Closes the underside of a robot's flat water tank, carries the mop cloth and fastens the tank to the robot. Datum: robot centre on the floor, y to the rear.
- ABS tank, open below at z 4.8: sides x ±110, front y 41, rear radius 159, corner radius 6, walls 2. The joint must be watertight for good.
- A water channel in the tank, 2.2 wide along y 108, feeds the cloth at x ±28 and ±84. The robot's pump fills it. It is open below, and its walls, 1.2 thick, end at z 4.8.
- The cloth is 4 thick and should be squeezed to 3. It should wipe wider than the tank. Hook-and-loop tape holds it to the plate, so that it comes off to be washed.
- Chassis floor, z 19.5 to 21.5, with two slots: x 111.6 to 114.5 on each side, y 94.8 to 103.2.
- The wheels reach back to y 35; the robot's edge is at radius 165.
- Full tank 0.4 kg, hanging when the robot is lifted. Released by hand, without tools.
- 60,000 a year.

The plate is ABS like the tank, so the two can be welded, and no gasket can age. A ridge 1.5 mm high just inside the tank's wall holds them in line for the weld. The weld has to run under the tank's wall and round the channel, or water seeps past the pump to the holes. Two flat faces would have nothing to melt into a tight seam there, so a pointed bead, 0.4 high and 0.8 wide, stands on the plate along both lines, under the middle of the walls. Ultrasonic welding melts it into the tank.

The plate is 1.8 mm thick with its underside at z 3, which squeezes the cloth by 1 mm. It is 238 mm wide and reaches 9 past the tank on each side. That widens the wipe and gives the snap hooks a place to stand outside the water.

Each hook rises through its slot and catches on top of the chassis floor. It is 16.7 mm long to the barb and 1.6 thick at the root, so springing 0.5 mm strains it by less than 0.5%. A sharp corner at the root would double or treble that, and a crack could start there after many removals, so a radius of 0.8, half the hook's thickness, runs round the root. Three ribs on its outer face make a button: squeezing both buttons inwards frees the tank.

Four 1 mm holes under the channel wet the cloth across its width. Barbs and ribs lie across the mould's pull, so a slide on each side forms them.

The part in build123d (millimetres):

```python
"""Mop plate."""

from build123d import *

WALL = 2
DRAFT = 0.6
SHUT_OFF = 4  # degrees that an edge leans where the mould's halves shut on each other
BARB, HOOK_T, HOOK_W, HOOK_LEAN = 0.5, 1.4, 8, 0.2  # snap hooks
HOOK_ROOT = 0.8  # radius at the root of a hook that bends often: half its thickness
PLATE_Z = 19.5
PLATE_TOP = PLATE_Z + WALL
TANK_X = 110
TANK_FRONT = 41
TANK_R = 159
MOP_T = 1.8
MOP_Z = 3  # the plate's underside: on the floor it squeezes the cloth's pile by 1 mm
DRIPS, GALLERY_W = (-84, -28, 28, 84), 2
BEAD = 0.4  # height of the weld's bead, and half its width
TANK_HOOK_X = 114.4
TANK_HOOK_Y = 99
PUMP = (77, 112)
BARBS, TUBE_SPAN = [(-11.5, 4), (-11.5, -4)], 22  # on the pump: suction, drip
PLAN, SIDE, FRONT = Plane.XY, Plane.YZ, Plane.XZ  # heights along +z, +x and -y


def disc(d, *spots):
    with BuildSketch() as s:
        with Locations(*(spots or [(0, 0)])):
            Circle(d / 2)
    return s.sketch


def plate(w, h, r=0, *spots):
    with BuildSketch() as s:
        with Locations(*(spots or [(0, 0)])):
            RectangleRounded(w, h, r) if r else Rectangle(w, h)
    return s.sketch


def span(x0, x1, y0, y1, r=0):
    return plate(abs(x1 - x0), abs(y1 - y0), r, ((x0 + x1) / 2, (y0 + y1) / 2))


def oblong(w, h, *spots):
    with BuildSketch() as s:
        with Locations(*(spots or [(0, 0)])):
            SlotOverall(max(w, h), min(w, h), rotation=90 * (h > w))
    return s.sketch


def outline(*points, r=0, grow=0):
    """A closed outline. A point (x, y, "via") lies on an arc between its neighbours."""
    if sum(a[0] * b[1] - a[1] * b[0] for a, b in zip(points, points[1:] + points[:1])) < 0:
        points = points[::-1]
    with BuildSketch() as s:
        with BuildLine():
            for a, b, c in zip(points, points[1:] + points[:1], points[2:] + points[:2]):
                if len(b) == 3:
                    ThreePointArc(a, b[:2], c)
                elif len(a) == 2:
                    Line(a, b)
        make_face()
        if grow:
            offset(amount=grow, kind=Kind.INTERSECTION)
        if r:
            fillet(s.vertices(), r)
    return s.sketch


def pad(sketch, start, end, draft=DRAFT, on=PLAN, mode=Mode.ADD):
    """Extrudes a sketch from one height to another, narrowing by the draft as it goes."""
    way = on.z_dir * (1 if end > start else -1)
    faces = [on.offset(start).location * face for face in sketch.faces()]
    faces = [face if face.normal_at().dot(way) > 0 else -face for face in faces]
    return extrude(faces, amount=abs(end - start), taper=draft, mode=mode)


def pocket(sketch, start, end, draft=DRAFT, on=PLAN):
    pad(sketch, start, end, draft, on, Mode.SUBTRACT)


def lump(sketch, start, end, draft=DRAFT, on=PLAN):
    """The same extrusion as a tool body, not yet part of the piece."""
    return pad(sketch, start, end, draft, on, Mode.PRIVATE)


def holes(d, spots, start, end, on=PLAN):
    pocket(disc(d, *spots), start, end, 0, on)


def hook(foot, catch, ramp=0, taper=SHUT_OFF):
    """A snap hook whose face leans to x = 0 and whose barb points to +x; with a ramp under the barb it lets go when pulled."""
    crest, top = catch + ramp, catch + ramp + 3
    side = outline((-HOOK_T - 0.4, foot), (-HOOK_LEAN, foot), (0, catch), (BARB + 0.1, crest), (BARB + 0.1, crest + 0.6), (-0.5, top),
                   (-HOOK_T, top))
    return lump(side, -HOOK_W, HOOK_W, 0, FRONT) & lump(plate(20, HOOK_W), foot, top, taper)


NIPPLES = [(PUMP[0] + x - TUBE_SPAN, PUMP[1] + y) for x, y in BARBS]
TANK_HOOKS = [Pos(side * TANK_HOOK_X, TANK_HOOK_Y) * Rot(0, 0, 90 - side * 90) for side in (-1, 1)]


def tank_plan(grow=0, wide=0):
    with BuildSketch() as s:
        add(disc(2 * (TANK_R + grow)) & span(-TANK_X - grow - wide, TANK_X + grow + wide, TANK_FRONT - grow, 200))
        fillet(s.vertices(), 6 + grow)
    return s.sketch


MOP_TOP = MOP_Z + MOP_T
OUTLETS = [(x, NIPPLES[1][1]) for x in DRIPS]


def gallery(width):
    """The outline of the tank's water channel, or of a line round it, that wide."""
    return oblong(DRIPS[-1] - DRIPS[0] + width + 2, width, (0, NIPPLES[1][1]))


def weld_bead(outer, inner):
    """A pointed bead between two outlines, which ultrasonic welding melts into the tank."""
    top = MOP_TOP + BEAD
    add(lump(outer, MOP_TOP, top, 40) - lump(inner, MOP_TOP, top, -40))

with BuildPart() as p:
    pad(tank_plan(1, 8), MOP_Z, MOP_TOP, 0)
    pad(tank_plan(-WALL - 0.1) - tank_plan(-WALL - 1.3), MOP_TOP, MOP_TOP + 1.5, 0)  # locates the weld
    # beads under the middle of the tank's wall and of the channel's wall
    weld_bead(tank_plan(BEAD - WALL / 2), tank_plan(-BEAD - WALL / 2))
    weld_bead(gallery(GALLERY_W + 1.4 + 2 * BEAD), gallery(GALLERY_W + 1.4 - 2 * BEAD))
    holes(1, OUTLETS, MOP_Z, MOP_TOP)
    for place in TANK_HOOKS:
        add(place * hook(MOP_TOP, PLATE_TOP + 0.05, taper=DRAFT))
        # a ribbed button on each hook: pressed from both sides, they let the tank go
        add(place * lump(plate(HOOK_W - 1, 1.4, 0, *[(0, z) for z in (11.5, 14.3, 17.1)]), -0.5, 6, on=SIDE))
    # the hooks' roots are the only short straight edges on the plate's top
    roots = p.edges().filter_by(GeomType.LINE).filter_by_position(Axis.Z, MOP_TOP - 0.01, MOP_TOP + 0.01)
    fillet(roots.filter_by(lambda edge: edge.length < HOOK_W + 0.1), HOOK_ROOT)

result = p.part
```
